- Turns a robot's gripper through 90°. A sliding round rack drives it; a swinging cheek sits on each end.
- Datum: the shaft's axis and the middle of its length.
- Rack: 25 mm rod, module 2, 20°, its pitch line 25 mm from the axis. It pushes with up to 3.0 kN.
- Two ball bearings, 35 × 62 × 14 mm, their inner faces 26 mm either side of the middle.
- The housing's bore between them is 56 mm, and the shaft goes in from one end.
- Cheeks seat 42 mm either side of the middle. Each has two M6 screws and two 6 mm dowels on a cross, all 10 mm from the axis. At one end of the swing the line through the dowels points squarely at the rack, and a gap in the rack's teeth stands on that line.
- Torque: up to 75 N m, reversing; at each end of the swing one cheek alone meets a stop and can take it all.
- 400 a year.

A pitch radius of 25 mm at module 2 means 25 teeth, cut straight into the shaft so that no key can work loose. Their tips measure 54 mm and pass the 56 mm bore. One tooth stands on the dowels' line, to meet the rack's gap.

The rack is round, so at the pitch line its teeth are only 13.6 mm wide. There 3.0 kN bends the shaft's teeth to about 325 MPa. That calls for 16MnCr5, turned, hobbed and case-hardened at the teeth. The toothing is 24 mm wide and covers the full width of the rack's teeth.

Shoulders of 41 mm locate the bearings, and the seats are ground to 35.02 mm for a press fit. The ends stay soft for the M6 threads and reamed dowel holes. The dowels take the torque: 75 N m over 20 mm is 3.75 kN on each, 133 MPa in shear.

The part in build123d (millimetres):

```python
"""Wrist shaft."""

import math
from build123d import *

RIGHT, BACK, UP = Vector(1, 0, 0), Vector(0, 1, 0), Vector(0, 0, 1)
DOWN = -UP
CUT = Mode.SUBTRACT


def grid(xs, ys, zs):
    """Every point that the given values make; a single number stands for one value."""
    xs, ys, zs = (v if isinstance(v, (list, tuple, range)) else [v] for v in (xs, ys, zs))
    return [(x, y, z) for x in xs for y in ys for z in zs]


def about(middle, half):
    return (middle - half, middle + half)


PITCH = {3: 0.5, 4: 0.7, 5: 0.8, 6: 1, 8: 1.25, 10: 1.5, 12: 1.75}  # ISO metric coarse
MODULE = 2
BACKLASH = 0.1
SEAT_GRIP = 0.02  # interference of ground and reamed seats
DOWEL = 6
DOWEL_LENGTH = 20
DOWEL_DEPTH = DOWEL_LENGTH / 2 + 1  # of the blind holes
C_TEETH = 25
PINION_W = 24
HOUSING_W = 80
WRIST_BEARING = (35, 62, 14)
SHAFT_END = 42
WRIST_JOURNAL = WRIST_BEARING[0] + SEAT_GRIP
HUB_BOLT = 10


def facing(point, way, x_dir=None):
    """A place whose z points that way."""
    return Plane(point, x_dir=x_dir or (BACK if abs(Vector(way).X) > 0.5 else RIGHT), z_dir=way).location


def moved(points, by):
    return [Vector(p) + Vector(by) for p in points]


def boss(points, way, d, length, mode=Mode.ADD):
    with Locations(*(facing(p, way) for p in points)):
        Cylinder(d / 2, length, align=(Align.CENTER, Align.CENTER, Align.MIN), mode=mode)


def drill(points, way, d, depth):
    boss(points, way, d, depth, CUT)


def pointed(points, way, d, depth):
    """A blind hole that ends in the drill's point."""
    tip = d / 2 * math.tan(math.radians(20))
    drill(points, way, d, depth)
    with Locations(*(facing(p, way) for p in moved(points, way * depth))):
        Cone(d / 2, 0, tip, align=(Align.CENTER, Align.CENTER, Align.MIN), mode=CUT)


def tap(points, way, d, depth):
    """A blind thread, with three pitches of core hole under it."""
    pointed(points, way, round((d - PITCH[d]) * 10 + 0.01) / 10, depth + 3 * PITCH[d])
    drill(points, way, d, depth)


def dowel_seats(points, way, d):
    """Reamed blind holes that grip half of a dowel's length."""
    pointed(points, way, d - SEAT_GRIP, DOWEL_DEPTH)


def outline(plane, points, radius=0):
    with BuildSketch(plane) as sketch:
        Polygon(*points, align=None)
        if radius:
            fillet(sketch.vertices(), radius)
    return sketch.sketch


def spin(profile, mode=Mode.ADD):
    """Turns a profile of (radius, z) about z."""
    revolve(outline(Plane.XZ, profile), Axis.Z, mode=mode)


def gear(teeth):
    """Involute spur teeth of 20 degrees, one of them on +x."""
    pitch, angle = MODULE * teeth / 2, math.radians(20)
    base, tip, root = pitch * math.cos(angle), pitch + MODULE, pitch - 1.25 * MODULE
    start = pitch - 0.85 * MODULE

    def flank(r):
        roll = math.acos(min(base / r, 1))
        return (math.pi * MODULE - 2 * BACKLASH) / (4 * pitch) + math.tan(angle) - angle - math.tan(roll) + roll

    rows = [(root, flank(start) + 0.36 * MODULE / root), (root + 0.12 * MODULE, flank(start) + 0.1 * MODULE / root), (start, flank(start)), (pitch, flank(pitch)), (tip, flank(tip))]
    with BuildSketch() as sketch:
        with BuildLine():
            for k in range(teeth):
                turn = 2 * math.pi * k / teeth
                spots = [(r, turn - a) for r, a in rows] + [(tip, turn)] + [(r, turn + a) for r, a in rows[::-1]] + [(root, turn + math.pi / teeth), (root, turn + 2 * math.pi / teeth - rows[0][1])]
                spots = [(r * math.cos(a), r * math.sin(a)) for r, a in spots]
                for i in range(0, 12, 2):
                    ThreePointArc(*spots[i:i + 3])
        make_face()
    return sketch.sketch


r, collar = WRIST_JOURNAL / 2, HOUSING_W / 2 - WRIST_BEARING[2]
half = [(r - 0.8, SHAFT_END), (r, SHAFT_END - 0.8), (r, collar), (r + 3, collar)]
with BuildPart() as part:
    spin([(0, -SHAFT_END), *[(x, -z) for x, z in half], *half[::-1], (0, SHAFT_END)])
    extrude(gear(C_TEETH), PINION_W / 2, both=True)
    for way in (UP, DOWN):
        tap(grid(0, about(0, HUB_BOLT), -SHAFT_END * way.Z), way, 6, 12)
        dowel_seats(grid(about(0, HUB_BOLT), 0, -SHAFT_END * way.Z), way, DOWEL)

result = part.part
```
